This cover closes the front of a walking toy's hips. It hides the gearbox, which carries the legs, and keeps fingers out.

Datum: the robot's middle, the seam to the back cover, the floor. The back cover has holes 21.5 mm out, 121.8 high, and 32.5 out, 161 high, with recesses 4.6 across and 1.2 deep. Tapping screws 2.6 x 8 mm pass through them, their heads seated 3 mm behind the seam.

An arm, 5.4 thick and 128.5 to 146.5 high, leaves each side and slides 8 mm each way. Thighs 33 mm wide, centred 49.5 out and domed to 158 high, slide with them. Moving gear 52 mm wide, reaching 13 ahead of the seam, rises through the top at 168. Two gearbox corners, 12 to 23 mm out and 155 to 165 high, reach 27 ahead.

A hollow shield, 51 mm wide and 127 to 167 high, lies with its back 24.5 ahead, on 3 mm pegs 9 out and 154 high. 50,000 a year.

No leg load reaches this cover, so a 1.6 mm ABS shell does. It is injection moulded and pulled forward.

Each side opening ends 11.3 mm ahead of the seam: 8 for the stroke, 2.7 for half the arm and 0.6 to spare. Up and down it leaves 0.6 mm too. A 55 mm wide opening in the top passes the gear. Core and cavity shut on each other along these edges, so they lean 3 degrees.

The hips flare over the thighs with hollows of 18.8 mm radius, 2.3 mm more than half a thigh, and an arch joins them between the legs. The shield lies in a recess with two peg holes. The gearbox's corners would strike the wall behind it, so there the wall has two windows, which the shield hides.

Four bosses take screws from behind, and their spigots line up the halves. Ribs 4 mm wide tie the lower two to the shell's floor.

The part in CadQuery (millimetres):

```python
"""Pelvis front."""

import math
from itertools import accumulate
import cadquery as cq

WALL = 1.6
DRAFT = 1.5  # of the skins
RIB_DRAFT = 0.75  # of bosses, ribs and end walls
PIN_DRAFT = 0.6  # of pilot holes and journals
EDGE_DRAFT = 3  # of edges along which core and cavity shut on each other
CORNER_R = WALL / 2  # inside corners between walls
REACH = 45  # further than any skin stands from its parting
SLIP = 0.2
CEMENT = 0.05
LEAD_IN = 0.3
LEFT, RIGHT = 1, -1
PILOT_D, PILOT_DEPTH = 2.1, 22
BOSS_D = 5.4
SPIGOT_D, SPIGOT_H = 4.4, 1.2
PEG_D = 3
WAIST_Z = 168
PELVIS_ROWS = [(117, -28, 28, 25, 25, 1), (130, -31, 31, 26.5, 27, 1), (148, -32.5, 32.5, 28, 30, 1), (WAIST_Z, -32.5, 32.5, 28, 30.5, 1)]
PELVIS_ENDS = (4, "flat"), (3, "flat")
HIP_ROWS = [(143, -30, 30, 23, 22, 0.84, 0.8), (152, -39, 39, 26, 23, 0.82, 0.76), (160, -42, 42, 26.5, 24, 0.8, 0.72), (WAIST_Z - 0.4, -35, 35, 25, 23, 0.8, 0.74)]
HIP_ENDS = (1, "flat"), (1, "flat")
HIP_SOCKET, HIP_SOCKET_R = (49.5, 140), 18.8
ARCH_Z, ARCH_R = 122, 42
PELVIS_PANEL, PANEL_PROUD = [(0, 125, 40), (19, 120.5, 10), (26, 120.5, 5), (29, 135, 60), (29.5, 164, 2), (0, 164)], 0.5  # its edge runs round the shield
PELVIS_SCREWS = [(way * x, z) for x, z in ((21.5, 121.8), (32.5, 161)) for way in (LEFT, RIGHT)]
DECK_OPENING = (55, 30)
SHIELD_Y = -24.5
SHIELD_PLATES = [(128, 25.5, 8), (135, 24, 9.6), (143, 21.5, 11.2)]  # lower end, half width, height: each laps the one before
SHIELD_TOP, SHIELD_ROUND = 167.4, 26
SHIELD_PEGS = [(9, 154), (-9, 154)]
THROW = 8
GUIDE_Y = 21
SUMP_X = 14
SUMP_Z = (126, 165)
WING_X = 22.5
STEP_Z = 155
STEP = [(SUMP_X - WALL, STEP_Z), (WING_X, STEP_Z), (WING_X, SUMP_Z[1], 4), (SUMP_X - WALL, SUMP_Z[1])]
SLIDER_ARM_Z = (128.5, 146.5)
SLIDER_ROOT_T = 5.4


def slope(degrees):
    return math.tan(math.radians(degrees))


def between(rows, x):
    """The row at x, on smooth curves through the given rows."""
    k = max(0, min(len(rows) - 2, sum(r[0] <= x for r in rows) - 1))
    before, a, b, after = rows[max(k - 1, 0)], rows[k], rows[k + 1], rows[min(k + 2, len(rows) - 1)]
    h = b[0] - a[0]
    t = (x - a[0]) / h
    return [
        (1 + 2 * t) * (1 - t) ** 2 * p + t * t * (3 - 2 * t) * q
        + t * (1 - t) * h * ((1 - t) * (q - o) / (b[0] - before[0]) - t * (r - p) / (after[0] - a[0]))
        for o, p, q, r in zip(before, a, b, after)
    ]


def stations(rows, wall, ends, count):
    """Rows at even steps along the outline, closed at the ends and moved in by the wall."""
    first, last = rows[0][0] + wall, rows[-1][0] - wall
    fine = []
    for k in range(301):
        x = first + (last - first) * (1 - math.cos(k * math.pi / 300)) / 2
        row, on = between(rows, x), between(rows, x + 0.01)
        y0, y1, high = (row[i] + way * wall * math.hypot(1, (on[i] - row[i]) * 100) for i, way in ((1, 1), (2, -1), (3, -1)))
        y, wide = (y0 + y1) / 2, (y1 - y0) / 2
        for end, inside in zip(ends, (x - first, last - x)):
            depth = end[0] - wall
            if inside < depth:
                f = math.sqrt(1 - (1 - inside / depth) ** 2 * (0.98 if end[1] == "dome" else 0.9))
                wide, high = (wide * f, high * f) if end[1] == "dome" else (wide - depth * (1 - f), high - depth * (1 - f))
        fine.append((x, y, wide, high, row[4]))
    run = [0, *accumulate(math.hypot(b[0] - a[0], max(abs(b[2] - a[2]), abs(b[3] - a[3]))) for a, b in zip(fine, fine[1:]))]
    return [between([(s, *r) for s, r in zip(run, fine)], run[-1] * k / (count - 1))[1:] for k in range(count)]


def half(rows, ends, wall=0.0, parting=0.0, count=18):
    """A smooth, drafted front half body through rows, which run up z. An end is (depth, "dome") or (edge radius, "flat").
    With wall: the room inside it, which runs a little past the parting."""
    rows = stations([(*r[:4], r[5]) for r in rows], wall, ends, count)
    sections = []
    for k, (x, y, wide, high, full) in enumerate(rows):
        a, b, part = rows[max(k - 1, 0)], rows[min(k + 1, count - 1)], (x - rows[0][0]) / (rows[-1][0] - rows[0][0])
        steep = min(math.hypot(1, (abs(b[1] - a[1]) + abs(b[2] - a[2])) / (b[0] - a[0])), 3)
        top, tilt = wide - slope(DRAFT) * steep * high, slope(RIB_DRAFT) * (1 - 2 * part)
        quarter = [(wide, -0.5 * bool(wall)), (wide + (top - wide) * full, high * full), (top * full * 0.98, high)]
        poles = [cq.Vector(y + w, parting - h, x + tilt * h) for w, h in quarter + [(-w, h) for w, h in quarter[::-1]]]
        curve = cq.Edge.makeSpline(
            [poles[0], (poles[2] + poles[3]) * 0.5, poles[5]],
            tangents=[(poles[1] - poles[0]) * 3, (poles[3] - poles[2]) * 1.5, (poles[5] - poles[4]) * 3],
            parameters=[0.0, 1.0, 2.0],
            scale=False,
        )
        sections.append(cq.Wire.assembleEdges([curve, cq.Edge.makeLine(poles[5], poles[0])]))
    return cq.Solid.makeLoft(sections)


def outline(sketch, corners):
    """A closed wire from its corners (x, y) or (x, y, radius); a radius gives way where the sides are too short for it."""
    if sum(a[0] * b[1] - a[1] * b[0] for a, b in zip(corners, [*corners[1:], corners[0]])) < 0:
        corners = corners[::-1]
    points, turns = [cq.Vector(c[0], c[1], 0) for c in corners], []
    for k, (corner, at) in enumerate(zip(corners, points)):
        back, on = points[k - 1] - at, points[(k + 1) % len(points)] - at
        angle = back.getAngle(on) / 2
        if len(corner) == 3 and angle < 1.565:
            run = min(
                corner[2] / math.tan(angle),
                *(side.Length * (0.49 if len(corners[(k + way) % len(points)]) == 3 else 0.9) for side, way in ((back, -1), (on, 1))),
            )
            back, on = back.normalized(), on.normalized()
            middle = at + (back + on).normalized() * (run * (1 - math.sin(angle)) / math.cos(angle))
            turns.append((at + back * run, middle, at + on * run))
        elif angle < 1.5707:
            turns.append((at,))
    turns = [[(p.x, p.y) for p in turn] for turn in turns]
    sketch = sketch.moveTo(*turns[-1][-1])
    for turn in turns:
        sketch = sketch.lineTo(*turn[0])
        if turn[1:]:
            sketch = sketch.threePointArc(turn[1], turn[2])
    return sketch.close()


def symmetric(corners):
    """The corners of a whole outline from those of its +x half."""
    return [*corners, *((-c[0], *c[1:]) for c in reversed(corners) if c[0])]


def rib(x0, x1, y0, y1, z0, z1, draft=RIB_DRAFT):
    """A block that has these sizes at y0 and grows by its draft toward y1."""
    way, grow, wide, tall = math.copysign(1, y1 - y0), abs(y1 - y0) * slope(draft), abs(x1 - x0), abs(z1 - z0)
    base = cq.Plane(origin=(min(x0, x1), y0, min(z0, z1) if way > 0 else max(z0, z1)), xDir=(1, 0, 0), normal=(0, 0, way))
    return cq.Solid.makeWedge(wide, abs(y1 - y0), tall, -grow, -grow, wide + grow, tall + grow).moved(base.location)


def rod(start, end, d, draft):
    """A round body that has the diameter d at start and grows by its draft toward end."""
    way = cq.Vector(*end) - cq.Vector(*start)
    return cq.Solid.makeCone(d / 2, d / 2 + way.Length * slope(draft), way.Length, cq.Vector(*start), way)


def depth_of(skin, x, z):
    """How far a skin stands from the parting at x, z."""
    inside = cq.Edge.makeLine(cq.Vector(x, 0, z), cq.Vector(x, -REACH, z)).intersect(skin.val())
    return max(abs(vertex.Y) for vertex in inside.Vertices())


def pair(x, z):
    return [(x, z), (-x, z)]


def pelvis_body(wall=0.0):
    return half(PELVIS_ROWS, PELVIS_ENDS, wall, count=24)


def shield_plate(k):
    low, wide, high = SHIELD_PLATES[k]
    rows = [(z, -wide, wide, high - sag, 0, 0.72) for z, sag in ((low - 1, 0), (150, 0), (SHIELD_TOP - 0.3 * k, 2.5 + 1.6 * k))]
    return half(rows, ((SHIELD_ROUND - 4 * k, "dome"), (1, "flat")), parting=SHIELD_Y - CEMENT, count=14)


def shield_bed(wall):
    """The recess that the shield lies in, open at the top."""
    foot = cq.Workplane(obj=shield_plate(0)).faces(">Y").val()
    centre = foot.Center()
    edge = foot.outerWire().translate(centre * -1)
    grown = 1 + (wall + SLIP) / SHIELD_PLATES[0][1]
    bed = cq.Solid.makeLoft(
        [edge.scale(by).translate(centre + cq.Vector(0, wall + CEMENT - ahead, 0)) for ahead, by in ((0, grown), (8, grown + 0.02))],
        True,
    )
    wide = SHIELD_PLATES[0][1] + wall + 2 * SLIP
    return cq.Workplane(obj=bed).union(rib(-wide, wide, SHIELD_Y + wall, -REACH, SHIELD_TOP - 3, WAIST_Z + 2))


def on_arch(edge):
    """Whether an edge of the room runs along the arch, off the parting."""
    return edge.Center().y < -1 and all(
        abs(math.hypot(p.x, p.z - (ARCH_Z - ARCH_R)) - (ARCH_R + WALL)) < 0.5 for p in (edge.startPoint(), edge.endPoint())
    )


def pelvis_skin(wall=0.0):
    """The trunks with their flare over the hips and the arch between the legs. With wall: the room inside."""
    skin = cq.Workplane(obj=half(HIP_ROWS, HIP_ENDS, wall, count=10))
    for x, z in pair(*HIP_SOCKET):
        skin = skin.cut(rod((x, 1, z), (x, -REACH, z), 2 * (HIP_SOCKET_R + wall), RIB_DRAFT))
    skin = skin.union(pelvis_body(wall))
    if not wall:
        panel = outline(cq.Workplane("XZ", origin=(0, -10, 0)), symmetric(PELVIS_PANEL)).extrude(REACH - 10, taper=DRAFT)
        skin = skin.union(cq.Workplane(obj=pelvis_body(-PANEL_PROUD)).intersect(panel))
    skin = skin.cut(shield_bed(wall))
    skin = skin.cut(rod((0, 1, ARCH_Z - ARCH_R), (0, -REACH, ARCH_Z - ARCH_R), 2 * (ARCH_R + wall), RIB_DRAFT))
    if wall:
        skin = skin.edges().filter(on_arch).fillet(CORNER_R)
    return skin


def pelvis_seam_holes():
    """The deck's opening, and the slots in which the sliders' arms run."""
    wide, deep = (size / 2 for size in DECK_OPENING)
    return [
        rib(-wide, wide, -deep, 1, WAIST_Z - 4, WAIST_Z + 3, EDGE_DRAFT),
        *(
            rib(way * 27, way * 36, -(THROW + SLIDER_ROOT_T / 2 + 0.6), 1, SLIDER_ARM_Z[0] - 0.6, SLIDER_ARM_Z[1] + 0.6, EDGE_DRAFT)
            for way in (LEFT, RIGHT)
        ),
    ]


def step_windows():
    """Behind the shield, the gearbox's steps reach through its bed."""
    return [
        outline(cq.Workplane("XZ", origin=(0, WALL - GUIDE_Y, 0)), [(way * x, *rest) for x, *rest in STEP])
        .offset2D(SLIP, "intersection")
        .extrude((WALL - GUIDE_Y) - (SHIELD_Y - WALL), taper=RIB_DRAFT)
        for way in (LEFT, RIGHT)
    ]


room = pelvis_skin(WALL)
for x, z in PELVIS_SCREWS[:2]:
    room = room.cut(rib(x - 2, x + 2, 1, -REACH, PELVIS_ROWS[0][0], z))
for x, z in PELVIS_SCREWS:
    room = room.cut(rod((x, 1, z), (x, -REACH, z), BOSS_D, RIB_DRAFT))

skin = pelvis_skin()
pelvis = skin.cut(room)
for hole in pelvis_seam_holes():
    pelvis = pelvis.cut(hole)

# The front bosses reach into the rear ones and locate the halves.
spigots = (
    cq.Workplane("XZ", origin=(0, -1, 0))
    .pushPoints(PELVIS_SCREWS)
    .circle(SPIGOT_D / 2)
    .extrude(-(SPIGOT_H + 1))
    .faces(">Y")
    .edges()
    .chamfer(LEAD_IN)
)
pelvis = pelvis.union(spigots)

# The pilot holes, cored to near the skin.
for x, z in PELVIS_SCREWS:
    depth = min(depth_of(skin, x, z) - 2 * WALL, PILOT_DEPTH)
    pelvis = pelvis.cut(rod((x, SPIGOT_H, z), (x, -depth, z), PILOT_D, -PIN_DRAFT))

pegs = cq.Workplane("XZ", origin=(0, -20, 0)).pushPoints(SHIELD_PEGS).circle(PEG_D / 2 + CEMENT).extrude(10)
pelvis = pelvis.cut(pegs)
for window in step_windows():
    pelvis = pelvis.cut(window)

result = pelvis
```
